- Upper bearing of a small worm in a finger drive: guides the shaft and takes its upward thrust.
- Datum: the thrust face under the bush, z = 0, with Z pointing into the housing.
- Housing: aluminium. Its flat roof is at z = 0.6 mm, and a 4.5 mm hole goes on from there to z = 3.1 mm, with a small lead-in.
- Shaft: hardened and ground steel, 2.935 mm in diameter, reaching z = 2.6 mm, with a 0.3 mm chamfer at that end. Below it is a shoulder 5.3 mm across.
- The bush enters from below through an 8.5 mm hole and must stay put without a further part.
- Load at the motor's current limit: about 160 N sideways and 320 N upward. Up to 570 rev/min.
- Packed with grease for life.
- Quantity: 1,800 a year.

There is no room for a rolling bearing between a 3 mm shaft and a 4.5 mm hole, so this is a plain bush. Phosphor bronze runs well on hardened steel with grease, and hard-drawn bar can be turned and reamed in one go.

The barrel is 4.53 mm across, a press fit of 0.03 mm, with a tapered tip to start it straight. Pressing closes the 3 mm bore a little, and the shaft's 2.935 mm allows for that.

A 6 mm flange, 0.6 mm thick, seats on the roof and carries the shoulder. Thrust gives 320 N over about 13.5 mm², or 24 MPa. Sideways, the chamfers of bore and shaft leave 2.15 mm of length to carry the load, and 160 N on 3 × 2.15 mm is 25 MPa. Both are moderate for this bronze.

The bush is 2.6 mm long, so its tip stays 0.5 mm short of the hole's end and the flange always seats first. The bore's mouth is chamfered by 0.15 mm to clear the shaft's corner.

The part in CadQuery (millimetres):

```python
"""Worm bush."""

import cadquery as cq

BUSH_PRESS = 0.03
BUSH_MOUTH = 0.15
TOP_JOURNAL, TOP_SEAT_D, TOP_FLANGE_D, TOP_BUSH_Z, WORM_ROOF, TOP_SEAT_Z = 3, 4.5, 6, 4.4, 5, 7.5
LEAD_IN = 0.3


def turned(*corners):
    """Revolves (radius, z) corners about Z."""
    return cq.Workplane("XZ").polyline(corners).close().revolve(360, (0, 0), (0, 1))


def bush_profile(seat_d, length, flange_d, flange):
    """(radius, z) of a pressed bush's outside, from its tip to the thrust face at z = 0."""
    r = (seat_d + BUSH_PRESS) / 2
    return [(r - 0.15, length), (r, length - LEAD_IN), (r, flange), (flange_d / 2, flange), (flange_d / 2, 0)]


WORM_BUSH = bush_profile(TOP_SEAT_D, TOP_SEAT_Z - 0.5 - TOP_BUSH_Z, TOP_FLANGE_D, WORM_ROOF - TOP_BUSH_Z)
inside = TOP_JOURNAL
profile = WORM_BUSH

bush = turned((inside / 2, profile[0][1]), *profile, (inside / 2 + BUSH_MOUTH, 0), (inside / 2, BUSH_MOUTH))

result = bush
```
